Between a drone's folding hinge and its motor runs a straight boom, which must also let two 3 mm power leads and a 1.6 mm signal lead through. Measured from its inner end, it sits in a 28.1 mm socket for the first 40 mm and in the motor mount's 28.2 mm socket from 321 to 347 mm, with a 3 mm cross pin through each joint at 26 and 334 mm; the two pins must hold the motor upright. The motor's axis is at 398 mm and pulls up with 50 N at most, outdoors in salt damp, and 240 are needed a year.

The sockets settle the outside diameter, 28 mm, and the length, 347 mm. What remains is the wall, the material and the truth of the pin holes.

The worst section is the mouth of the inner socket, 358 mm from the motor: 50 x 0.358 = 17.9 N m. A 1 mm wall has a section modulus of 553 mm³, so the stress is 32 MPa, which phenolic laminate bears. It bends more than carbon-epoxy would, so the arm's stiffness in flight is still to be tested. The tube is light, doesn't corrode, and leaves a 26 mm bore for the leads.

It is sawn from stock tube. Both 3 mm holes go through level, near the neutral axis for the motor's lift, where they cost little strength. Any twist between them would lean the motor sideways, so they are drilled in one jig and lie parallel.

The part in build123d (millimetres):

```python
"""Arm tube."""

from build123d import *

ARM_D = 28
TUBE_WALL = 1
SOCKET_TO = 59
SOCKET_DEPTH = 40
CROSS_PIN_D = 3
ROOT_PIN_S = 45
MOTOR_S = 417
BULB_FROM = -77
BULB_DEPTH = 26
MOUNT_PIN_X = -64
TUBE_FROM = SOCKET_TO - SOCKET_DEPTH
ARM_L = MOTOR_S + BULB_FROM + BULB_DEPTH - TUBE_FROM
ARM_PINS = (ROOT_PIN_S - TUBE_FROM, MOTOR_S + MOUNT_PIN_X - TUBE_FROM)
UP = (Align.CENTER, Align.CENTER, Align.MIN)
CUT = Mode.SUBTRACT


def boss(d, start, end, mode=Mode.ADD):
    way = Vector(end) - Vector(start)
    with Locations(Plane(Vector(start), z_dir=way)):
        Cylinder(d / 2, way.length, align=UP, mode=mode)


def bore(d, start, end):
    boss(d, start, end, CUT)


def tube(d, wall, length):
    with BuildPart() as p:
        with BuildSketch():
            Circle(d / 2)
            Circle(d / 2 - wall, mode=CUT)
        extrude(amount=length)
    return p.part


with BuildPart() as p:
    add(tube(ARM_D, TUBE_WALL, ARM_L))
    for z in ARM_PINS:  # the two cross pins set the motor upright
        bore(CROSS_PIN_D, (0, -ARM_D, z), (0, ARM_D, z))

result = p.part
```
